In a film gripper, a plastic block carries the moving jaw up and down between two upright bars, and a cover on the front of each bar stops it falling out. Take the bar's centreline and top end as datum. The bar is 12.7 mm wide and 131.5 mm long, and M4 screws come through it from behind at 17, 53, 89 and 125 mm below the top, standing out 4.6 mm. The gripper's middle is 28.65 mm to the side; the block reaches 22.15 mm from that middle, and the jaw's neck, 10 mm from it, has to pass between the two covers. The block can press on each cover with about 215 N. Another jaw sits across the top ends. Yearly need: 96.

The cover has to reach over the block without touching the neck. I make it 24 mm wide, flush with the bar's outer edge. Its inner edge then lies 11 mm from the gripper's middle, which leaves 1 mm beside the neck and overlaps the block by 11 mm.

It is laser-cut from 6.35 mm S235 and zinc-plated. The lip stands 11.3 mm past the bar, but the block pushes it away from the bar, so the cover bends most at the screws' line, 17.65 mm from the lip's edge. With 215 N at its very edge, spread over 19 mm of length less a 4 mm hole, the stress is 215 × 17.65 / (15 × 6.35² / 6) = 38 MPa, far below the 235 MPa at which S235 yields, so the lip stays flat and the block keeps its running play.

The four holes are tapped M4. The screws' 4.6 mm gives six pitches of thread and ends inside the plate, so the front, which works close to the film, has no screw heads or nuts to snag it. The length matches the bar's 131.5 mm, to give the upper jaw a flush seat.

CAD program (FreeCAD, mm):

```python
"""Guide cover."""

import FreeCAD as App
import Part
from FreeCAD import Vector

PLATE_6 = 6.35
GUIDE_LENGTH = 131.5
GUIDE_WIDTH = 12.7
COVER_WIDTH = 24
GUIDE_ZS = (-17, -53, -89, -125)


def pierce(plate, points, d, thickness):
    """Holes through a plate that lies on the XY plane."""
    holes = [Part.makeCylinder(d / 2, thickness + 2, Vector(x, y, -1)) for x, y in points]
    return plate.cut(holes)


cover = Part.makeBox(COVER_WIDTH, GUIDE_LENGTH, PLATE_6, Vector(GUIDE_WIDTH / 2 - COVER_WIDTH, -GUIDE_LENGTH, 0))
corners = [e for e in cover.Edges if e.BoundBox.ZLength > PLATE_6 / 2]
cover = cover.makeFillet(1, corners)
cover = pierce(cover, [(0, z) for z in GUIDE_ZS], 4, PLATE_6)

result = cover
Part.show(result)
```
